One petrol engine at 3,600 r/min drives three machines by XPA belts. Design what sits on its shaft.

Distances run from the shaft's shoulder to each belt's middle:

- Pump: one belt at 9 mm, to a 280 mm pulley, which should turn at about 1,030 r/min.
- Generator: two belts at 27 and 42 mm, to a 100 mm pulley, at 3,600 r/min.
- Fan: two belts at 60 and 75 mm, to a 140 mm pulley, at about 2,570 r/min.

The shaft is 25 mm thick, with an 8 x 7 x 32 key, and ends 82 mm from the shoulder. An end plate with an M10 bolt must clamp this part against the shoulder. Peak torque is 35 N m, and the belts together pull sideways with about 1.1 kN. It runs in a warm, dusty engine bay. Yearly need: 300.

The speeds settle the datum diameters: 280 x 1,030 / 3,600 = 80 mm for the pump, and 100 mm for generator and fan. Separate pulleys would each need a key and a clamp on an 82 mm shaft, so all five grooves go into one piece, turned from C45 bar.

It is 84 mm long, 2 mm more than the shaft, so the end plate clamps it. The first 18 mm are 85.5 mm across and carry the pump's groove; the rest is 105.5 mm. On wheels this small an XPA belt wants 34 degree flanks. Belts of different drives lie 18 mm apart, which leaves 18 - 12.7 = 5.3 mm between them.

The keyway runs the whole length. The key bears on 3 x 24 mm: 35 / 0.0125 / 72 = 39 MPa. Under the small groove 29 - 15.8 = 13.2 mm of steel still lies over the keyway.

The part in CadQuery (millimetres):

```python
"""Engine pulley, along z. The shaft's shoulder lies at z = 684, and the end plate at z = 768."""

import math
import cadquery as cq

KEYS, KEY_HUB = {25: (8, 7, 4, 32), 35: (10, 8, 5, 80)}, 3.3  # DIN 6885 A, by shaft: width, height, depth in the shaft, length; depth in the hub
LEAD = 1  # chamfer on seats and shaft ends
B6205 = (25, 52, 15)
SLIP = 0.02
BELT_W = 12.7
BELT_OVER = 2.75
BELT_ANGLE = 38
GROOVE_DEEP = 13.75
GROOVE_EDGE = 9
PUMP_BELT, GENERATOR_BELTS, FAN_BELTS = 693, (711, 726), (744, 759)  # generator and fan each take a matched pair
PULLEY_X, PULLEY_STEP = (PUMP_BELT - GROOVE_EDGE, FAN_BELTS[1] + GROOVE_EDGE), GENERATOR_BELTS[0] - GROOVE_EDGE
SMALL_PD = 80
DRIVE_PD = 100


def hub_keyway(bore, low, high):
    return (
        cq.Workplane("XY", origin=(0, 0, low))
        .box(bore / 2 + KEY_HUB, KEYS[bore][0], high - low, centered=(False, True, False))
    )


def v_groove(pitch_d, z):
    """A groove for an XPA belt in a half section, from low to high."""
    angle = BELT_ANGLE if pitch_d > 118 else 34
    top, narrow = pitch_d / 2 + BELT_OVER, BELT_W / 2 - GROOVE_DEEP * math.tan(math.radians(angle / 2))
    return [(top, z - BELT_W / 2), (top - GROOVE_DEEP, z - narrow), (top - GROOVE_DEEP, z + narrow), (top, z + BELT_W / 2)]


(low, high), bore, step = PULLEY_X, (B6205[0] + SLIP) / 2, PULLEY_STEP
small, large = SMALL_PD / 2 + BELT_OVER, DRIVE_PD / 2 + BELT_OVER
profile = [
    (bore + LEAD, low),
    (small, low),
    *v_groove(SMALL_PD, PUMP_BELT),
    (small, step),
    (large, step),
    *[c for x in (*GENERATOR_BELTS, *FAN_BELTS) for c in v_groove(DRIVE_PD, x)],
    (large, high),
    (bore + LEAD, high),
    (bore, high - LEAD),
    (bore, low + LEAD),
]
pulley = (
    cq.Workplane("XZ")
    .polyline(profile)
    .close()
    .revolve(360, (0, 0), (0, 1))
    .cut(hub_keyway(B6205[0], low, high))
)

result = pulley
```
